Close the underside of a robot mop's water tank, leak-tight. Datum: robot's centre on the ground, x forward, z up; mm.

The PC tank's 1.8 wall ends at z 16. Its outline: radius 149.8 behind x -88, |y| to 113, with a notch reaching back to x -112 within |y| 56. The tank slides in on chassis ledges at z 14, beyond |y| 103. The chassis reaches back to x -93.9 within |y| 33.4.

A mop holder slides on from the front beside the wet part: two blocks 9.6 wide at y ±45, back to x -107, with ears above z 16.1 and below z 13.9. Its catch drops a 3.2 pip at (-100, 9).

A roller, 12 across and 12 wide, turns with its 2 mm pin at x -132, z 7. It takes 5 N on door strips. Stay above z 2 there, and within |y| 10.5, clear of the mop.

Water weighs 2.3 N. Yearly: 100,000.

PC matches the tank, so the two can be joined ultrasonically without glue or a gasket. The floor is a 2 mm plate from z 14 to 16. It slides on the ledges and fits between the holder's ears.

A tongue 1.2 mm high follows the inside of the tank's wall and locates it. The 0.15 mm gap between them takes the melt.

An energy director runs all round on the plate, under the middle of the tank's wall: a ridge 0.7 mm wide at its foot and 0.35 mm high. On a plain plate the wall would lie flat on flat, with no edge to start the melt, and the floor would not weld tight. The ridge's section is 0.14 mm², and the open gap beside the tongue has room for 0.15 x 1.2 = 0.18 mm².

The plate runs on under the tank's notch as a dry shelf. Two slots 10 mm wide, flared at the mouth, guide the mop holder there, and a 3.4 mm hole takes its pip. No opening touches the wet side.

For the roller, two cheeks 2.4 mm thick hang 12.6 mm apart, with 2.2 mm bores formed by a slide. Their front edge slopes at 18° down to about z 2.7, so a door strip lifts the tail instead of catching it.

CAD program (CadQuery, mm):

```python
"""Tank floor. As moulded: an energy director runs under the middle of the tank's wall."""

import math

import cadquery as cq

SIDES = (1, -1)  # left, right
DRAFT = 0.6
WALL = 2
DIRECTOR_W, DIRECTOR_H, FLASH_GAP = 0.7, 0.35, 0.15  # the ridge that melts in the ultrasonic weld, and the gap that its melt fills
R = 150
FLOOR = 14
ROLLER_W = 12
WELL_R = 15
TANK_R = 149.8
TANK_Y = 113
TANK_WALL = 1.8
TANK_FRONT, TANK_NOTCH, SHELF_NOTCH = -88, (-112, 56, 6), (-94.5, 34, 3)  # rear, half width, radius; between the two the floor is a dry shelf
MOP_X = -100
MOP_POST_Y = 45
HOLDER_W = 9.6
HOLDER_REAR = -107
HOLDER_PIP = (-100, 9)
TAIL_X, TAIL_R, TAIL_CLEAR = -132, 6, 1  # the rear roller

MOP_POSTS = [(MOP_X, s * MOP_POST_Y) for s in SIDES]


def tank_outline(z, inset=0, notch=TANK_NOTCH, r=3):
    """The tank's front and sides; its round rear is cut by a cylinder or a cone."""
    front, side = TANK_FRONT - inset, TANK_Y - inset
    rear, half, notch_r = notch[0] - inset, notch[1] + inset, notch[2] + inset
    return (
        cq.Workplane("XY", origin=(0, 0, z))
        .moveTo(-R, -side)
        .lineTo(front - r, -side)
        .tangentArcPoint((front, -side + r), relative=False)
        .lineTo(front, -half - r)
        .tangentArcPoint((front - r, -half), relative=False)
        .lineTo(rear + notch_r, -half)
        .tangentArcPoint((rear, -half + notch_r), relative=False)
        .lineTo(rear, half - notch_r)
        .tangentArcPoint((rear + notch_r, half), relative=False)
        .lineTo(front - r, half)
        .tangentArcPoint((front, half + r), relative=False)
        .lineTo(front, side - r)
        .tangentArcPoint((front - r, side), relative=False)
        .lineTo(-R, side)
        .close()
    )


def straight(z0, z1, inset=0, notch=TANK_NOTCH):
    disc = cq.Workplane("XY", origin=(0, 0, z0)).circle(TANK_R - inset).extrude(z1 - z0)
    return tank_outline(z0, inset, notch).extrude(z1 - z0).intersect(disc)


def drafted(z0, z1, inset, draft):
    """The outline lies at z0, and the walls lean inward toward z1, or outward if the draft is negative."""
    lean = (z1 - z0) * math.tan(math.radians(draft))
    bottom = tank_outline(z0, inset).val()
    top = tank_outline(z1, inset + lean, r=3 - lean).val()
    cone = cq.Solid.makeCone(TANK_R - inset, TANK_R - inset - lean, z1 - z0, cq.Vector(0, 0, z0))
    return cq.Workplane(obj=cq.Solid.makeLoft([bottom, top], True)).intersect(cq.Workplane(obj=cone))


TANK_Z = FLOOR + WALL
TAIL_Z = TAIL_R + TAIL_CLEAR
CHEEK, AXLE_BORE = ROLLER_W / 2 + 0.3, 2.2


def tank_floor():
    """The mop's holder slides into the two slots of its dry shelf."""
    floor = straight(FLOOR, TANK_Z, notch=SHELF_NOTCH)
    tongue = straight(TANK_Z, TANK_Z + 1.2, TANK_WALL + FLASH_GAP).cut(
        straight(TANK_Z, TANK_Z + 1.2, TANK_WALL + 1.35)
    )  # tongue that locates the weld
    floor = floor.union(tongue)

    for _, y in MOP_POSTS:
        half, mouth = HOLDER_W / 2 + 0.2, TANK_FRONT - 1
        side = [(TANK_FRONT + 1, half + 1.2), (mouth, half), (HOLDER_REAR, half)]
        slot = (
            cq.Workplane("XY", origin=(0, 0, FLOOR))
            .polyline([(x, y + dy) for x, dy in side] + [(x, y - dy) for x, dy in side[::-1]])
            .close()
            .extrude(WALL)
        )
        floor = floor.cut(slot)
    floor = floor.cut(cq.Workplane("XY", origin=(*HOLDER_PIP, FLOOR)).circle(3.4 / 2).extrude(WALL))

    # the rear roller's cheeks, ramped for sills
    ramp = (
        cq.Workplane("XZ", origin=(0, R, 0))
        .polyline([
            (SHELF_NOTCH[0] - 1.5, FLOOR),
            (TAIL_X, TAIL_CLEAR + 1.2),
            (TAIL_X - 5, TAIL_Z - 1),
            (TAIL_X - 11, FLOOR),
        ])
        .close()
        .extrude(2 * R)
        .edges(cq.selectors.NearestToPointSelector((TAIL_X, 0, TAIL_CLEAR + 1.2)))
        .fillet(4)
        .edges(cq.selectors.NearestToPointSelector((TAIL_X - 5, 0, TAIL_Z - 1)))
        .fillet(3)
    )
    lean = FLOOR * math.tan(math.radians(DRAFT))
    for s in SIDES:
        cheek = (
            cq.Workplane("YZ", origin=(-R, 0, 0))
            .polyline([
                (s * CHEEK, FLOOR),
                (s * (CHEEK + 2.4), FLOOR),
                (s * (CHEEK + 2.4 - lean), 0),
                (s * (CHEEK + lean), 0),
            ])
            .close()
            .extrude(SHELF_NOTCH[0] + R)
        )
        floor = floor.union(cheek.intersect(ramp))
    axle = cq.Workplane("XZ", origin=(TAIL_X, WELL_R, TAIL_Z)).circle(AXLE_BORE / 2).extrude(2 * WELL_R)
    return floor.cut(axle)


director = drafted(TANK_Z, TANK_Z + DIRECTOR_H, (TANK_WALL - DIRECTOR_W) / 2, 40).cut(
    drafted(TANK_Z, TANK_Z + DIRECTOR_H, (TANK_WALL + DIRECTOR_W) / 2, -40)
)  # energy director

result = tank_floor().union(director)
```
